Design the tail's half of a hand-tightened joint between a drone's boom and its tail, 400 a year at two per aircraft. All positions are z, aft from the end of the boom tube.

- The boom carries a cone, 22 mm across at z 6 and 18 mm at z 18.
- A loose nut on the boom has an M30 × 1.5 thread from z 6 to 24, and pulls the two halves together.
- The tail's printed nylon foot starts at z 52. It is 28 mm across outside, with a bore of 22.1 mm, 31 mm deep, for gluing.
- A round connector, 14 mm across, sits from z 19.5 to 38. Its leads run aft into the foot.

The joint carries 8 N m from air loads, is opened after every job, and gets dusty and wet.

Two surfaces decide whether the tail sits straight: the tapered seat and the thread. Both are turned in one chucking, so they share an axis.

The seat runs from 22 mm at z 6 to 17.5 mm at z 19.5, longer than the cone, so the cone never bottoms. The M30 thread lies outside it, from z 6 to 20, which keeps the joint short.

Behind the thread the body is 27.5 mm across, nearly flush with the foot. A 22 mm spigot, 30 mm long, is glued into the foot's bore. The connector has a 14.1 mm bore, which opens to 19.5 mm for its leads.

The spigot is the weakest section: 8 N m over 400 mm³ is 20 MPa, small for 7075. That alloy is also strong enough for a fine thread, but bare aluminium galls in one that is used daily. So the part is anodised black, and its thread is kept wiped and lightly greased.

The part in build123d (millimetres):

```python
"""Coupling socket."""

from build123d import *

PLAY = 0.1  # in a bonded or sliding round seat
THREAD_D = 30
THREAD_X = (6, 20)
FLANGE_D = 27.5
CONE_D, CONE_X = (22, 18), (6, 18)
SOCKET_END = 52
SPIGOT_D, SPIGOT_L = 22, 30
TAIL_PLUG_D, TAIL_PLUG_X = 14, (2, 19.5, 38)
COUPLING_BORE = 19.5


def half_section(points):
    """The face that a turned piece is revolved from: points (radius, z)."""
    return Face(Wire.make_polygon([(r, 0, z) for r, z in points]))


PLUG_R = (TAIL_PLUG_D + PLAY) / 2
SOCKET_OUTSIDE = [(THREAD_D / 2 - 1, THREAD_X[0]), (THREAD_D / 2, THREAD_X[0] + 1), (THREAD_D / 2, THREAD_X[1] - 1.25), (FLANGE_D / 2, THREAD_X[1]), (FLANGE_D / 2, SOCKET_END),
                  (SPIGOT_D / 2, SOCKET_END), (SPIGOT_D / 2, SOCKET_END + SPIGOT_L - 0.5), (SPIGOT_D / 2 - 0.5, SOCKET_END + SPIGOT_L)]
SOCKET_INSIDE = [(COUPLING_BORE / 2, SOCKET_END + SPIGOT_L), (COUPLING_BORE / 2, TAIL_PLUG_X[2]), (PLUG_R, TAIL_PLUG_X[2]), (PLUG_R, TAIL_PLUG_X[1]), (CONE_D[1] / 2 - 0.25, TAIL_PLUG_X[1]),
                 (CONE_D[0] / 2, CONE_X[0])]
points = SOCKET_OUTSIDE + SOCKET_INSIDE

with BuildPart() as part:
    revolve(half_section(points), Axis.Z)

result = part.part
```
